A robot carries its 11 kg controller on its back, on a pair of supports, and the case must come off toward the rear together with them. Heights are from the trunk's underside, depths from the back plate's rear face. The case spans heights 41 to 464 mm and begins 44 mm behind the plate, with cables in between; it has M5 threads, 12 mm deep, at 65 and 440 mm. The 8 mm back plate has M5 threads at 23 and 473 mm. All lie 146 mm to each side of the middle. Two M4 cable clips sit on each support's outer side, 37 mm deep, at heights of 48 and 195 mm. The robot works indoors, and one pair is made a year.

The plate's threads lie above and below the case, so a long key can reach them from behind with the case in place. That gives the shape: a bar 44 mm deep between plate and case, with ends that slope down to ears. The screws there are sunk until 9 mm remains under their heads. Two M5 × 40 from the front hold the case, sunk 14 mm, and have to go in before the rail meets the trunk.

The load is small. 11 × 9.81 × 0.126 = 14 N m, over 450 mm between the screws, pulls with about 30 N for the pair. So 6061 is enough. The 12 mm width comes from the 9.5 mm counterbores, which leave 1.25 mm on each side.

It is milled flat, counterbored from both edges, tapped for the clips and painted black.

The model, in build123d:

```python
"""Pack rail. Holds the controller off the back, with room for the cables between them; its ends slope out to ears above and below the case.

x runs rearward from the trunk's middle, so the back plate's rear face is at x = 94; z is the height from the trunk's underside.
"""

import math
from collections import namedtuple
from build123d import *

X, Y, Z = Vector(1, 0, 0), Vector(0, 1, 0), Vector(0, 0, 1)
TRUNK_HEIGHT = 481
TRUNK_INSIDE = 86
CLEARANCE = {2: 2.4, 2.5: 2.9, 3: 3.4, 4: 4.5, 5: 5.5, 6: 6.6, 8: 9}
COUNTERBORE = {2.5: 5, 3: 6.5, 4: 8, 5: 9.5, 6: 11, 8: 14}
PITCH = {2: 0.4, 2.5: 0.45, 3: 0.5, 4: 0.7, 5: 0.8, 6: 1, 8: 1.25}
FLUSH_HEAD = 2.24  # ISO 10642: head over thread diameter
DOWEL_D, DOWEL_FIT, DOWEL_DEPTH = 4, 0.02, 6  # ISO 8734, hardened: tight in the outer plate, free in the edge under it
DOWEL_SLOT = 1  # a slotted dowel seat is this much longer than wide; this rail has no dowels
Fixing = namedtuple("Fixing", "points way d length thick sunk head dowels", defaults=(0, "cap", ()))
PLATE = 10
CAP_HEIGHT = 25
ANKLE_ROLL_FACE = 87
THIGH_INNER_REAR = 12
THIGH_INNER = -54
SHANK_HALF_WIDTH = 28
BRIDGE_Z = -79
PELVIS_X = (-78, 88)
PELVIS_TOP = 180
PELVIS_TOP_THICK = 12
PELVIS_TOP_HALF_WIDTH = 120
FRAME = 8
FRAME_FACE = TRUNK_INSIDE + FRAME
PACK_X = (138, 301)
PACK_Z = (41, 464)
RAIL_Y, RAIL_THICK, RAIL_EAR, RAIL_FOOT = 146, 12, 9, 15
RAIL_FIXING = Fixing([(PACK_X[0], s * RAIL_Y, z) for s in (-1, 1) for z in (23, 473)], X, 5, 16, PACK_X[0] - FRAME_FACE, PACK_X[0] - FRAME_FACE - RAIL_EAR)
PACK_FIXING = Fixing([(FRAME_FACE, s * RAIL_Y, z) for s in (-1, 1) for z in (65, 440)], -X, 5, 40, PACK_X[0] - FRAME_FACE, 14)
BAR_FLAT = 41
FOREARM_SKIN = 4
FOREARM_SKIN_X = 24.5
HAND_FACE = 32
HAND_HALF_WIDTH = 24
NECK_HALF_WIDTH = 26
TILT_FACE = 43
CLIP_TAB = 2
POST = 30
Clip = namedtuple("Clip", "link seat way side count post length", defaults=(0, 8))
PELVIS_EDGE = PELVIS_TOP - PELVIS_TOP_THICK / 2
CLIPS = {
    "heel": Clip("foot", (ANKLE_ROLL_FACE + CAP_HEIGHT, 0, 28), X, -Y, 1),
    "shank": Clip("shank", (SHANK_HALF_WIDTH, 40, BRIDGE_Z), X, -Y, 5),
    "thigh": Clip("thigh", (THIGH_INNER_REAR, THIGH_INNER + PLATE / 2, -150), X, Y, 11, POST, 40),
    "pelvis side": Clip("pelvis", (66, PELVIS_TOP_HALF_WIDTH, PELVIS_EDGE), Y, -Z, 2),
    "pelvis rear": Clip("pelvis", (PELVIS_X[1], 60, PELVIS_EDGE), X, -Z, 4),
    "back": Clip("trunk", (FRAME_FACE, 78, 22), X, -Z, 2),
    "lower rail": Clip("trunk", (131, RAIL_Y + RAIL_THICK / 2, 48), Y, -X, 12, POST, 40),
    "upper rail": Clip("trunk", (131, RAIL_Y + RAIL_THICK / 2, 195), Y, -X, 13, POST, 40),
    "arm": Clip("upper arm", (BAR_FLAT, 0, -66), X, -Z, 9),
    "forearm": Clip("forearm", (FOREARM_SKIN_X + FOREARM_SKIN, 0, -118), X, Y, 7, length=6),
    "hand": Clip("hand", (HAND_HALF_WIDTH, HAND_FACE - PLATE / 2, -23), X, -Y, 5),
    "neck": Clip("neck", (NECK_HALF_WIDTH, TILT_FACE - PLATE / 2, 46), X, -Y, 4),
    "deck": Clip("trunk", (58, -12, TRUNK_HEIGHT), Z, X, 4),
}


def clip_fixing(name):
    clip = CLIPS[name]
    return Fixing([Vector(clip.seat) + clip.way * (clip.post + CLIP_TAB)], clip.way, 4, clip.length, clip.post + CLIP_TAB, head="button")


DOWN = (Align.CENTER, Align.CENTER, Align.MAX)


def wrap(*rounds):
    """The face inside a taut line that runs anticlockwise round circles (x, y, r): r = 0 is a corner, r < 0 a hollow."""
    runs = []
    for (x0, y0, r0), (x1, y1, r1) in zip(rounds, rounds[1:] + rounds[:1]):
        angle = math.atan2(y1 - y0, x1 - x0) - math.acos((r0 - r1) / math.hypot(x1 - x0, y1 - y0))
        normal = Vector(math.cos(angle), math.sin(angle))
        runs.append((Vector(x0, y0) + normal * r0, Vector(x1, y1) + normal * r1))
    with BuildSketch() as sketch:
        with BuildLine():
            for (start, end), (following, _) in zip(runs, runs[1:] + runs[:1]):
                Line(start, end)
                if (following - end).length > 1e-6:
                    TangentArc(end, following, tangent=end - start)
        make_face()
    return sketch.sketch


def polygon(points, radius=0):
    with BuildSketch() as sketch:
        with BuildLine():
            Polyline(*points, close=True)
        make_face()
        if radius:
            fillet(sketch.vertices(), radius)
    return sketch.sketch


def slab(outline, axis, start, end, mode=Mode.ADD):
    """Extrudes an outline along an axis. The outline is drawn in (y, z), (x, z) or (x, y)."""
    plane = Plane.YZ.offset(start) if axis == X else Plane.XZ.offset(-start) if axis == Y else Plane.XY.offset(start)
    extrude(plane * outline, abs(end - start), dir=axis * math.copysign(1, end - start), mode=mode)


def hole(points, way, d, depth, lead=0, start=0):
    """Holes that go in against way, from start below each point."""
    with Locations(*[Plane(Vector(p) - way * start, z_dir=way) for p in points]):
        Cylinder(d / 2, depth, align=DOWN, mode=Mode.SUBTRACT)
        if lead:
            Cone(d / 2, d / 2 + lead, lead, align=DOWN, mode=Mode.SUBTRACT)


def clearance(*fixings):
    for f in fixings:
        hole(f.points, f.way, CLEARANCE[f.d], f.thick, (FLUSH_HEAD * f.d - CLEARANCE[f.d]) / 2 if f.head == "flush" else 0)
        if f.sunk:
            hole(f.points, f.way, COUNTERBORE[f.d], f.sunk)
        if f.dowels:
            hole(f.dowels, f.way, DOWEL_D - DOWEL_FIT, f.thick)


def tapped(*fixings, depth=None, slotted=False):
    """slotted: the last dowel's seat is a slot along the row, so the first alone sets the place along it."""
    width, deep = DOWEL_D + DOWEL_FIT, DOWEL_DEPTH + 1.5
    for f in fixings:
        hole(f.points, f.way, f.d, depth or math.ceil(f.length - f.thick + f.sunk + 3.5 * PITCH[f.d]), start=f.thick)
        if f.dowels:
            hole(f.dowels[:-1] if slotted else f.dowels, f.way, width, deep, start=f.thick)
        if slotted:
            edge = Plane(f.dowels[-1] - f.way * f.thick, x_dir=f.dowels[-1] - f.dowels[0], z_dir=f.way)
            extrude(edge * wrap(*[(s * DOWEL_SLOT / 2, 0, width / 2) for s in (-1, 1)]), deep, dir=-f.way, mode=Mode.SUBTRACT)


ear = FRAME_FACE + RAIL_EAR + 4
with BuildPart() as rail:
    side = [(FRAME_FACE, RAIL_FOOT), (ear, RAIL_FOOT), *[(PACK_X[0], z) for z in PACK_Z], (ear, TRUNK_HEIGHT), (FRAME_FACE, TRUNK_HEIGHT)]
    slab(polygon(side), Y, RAIL_Y - RAIL_THICK / 2, RAIL_Y + RAIL_THICK / 2)
    clearance(RAIL_FIXING, PACK_FIXING)
    tapped(clip_fixing("lower rail"), clip_fixing("upper rail"), depth=RAIL_THICK)

result = rail.part
```
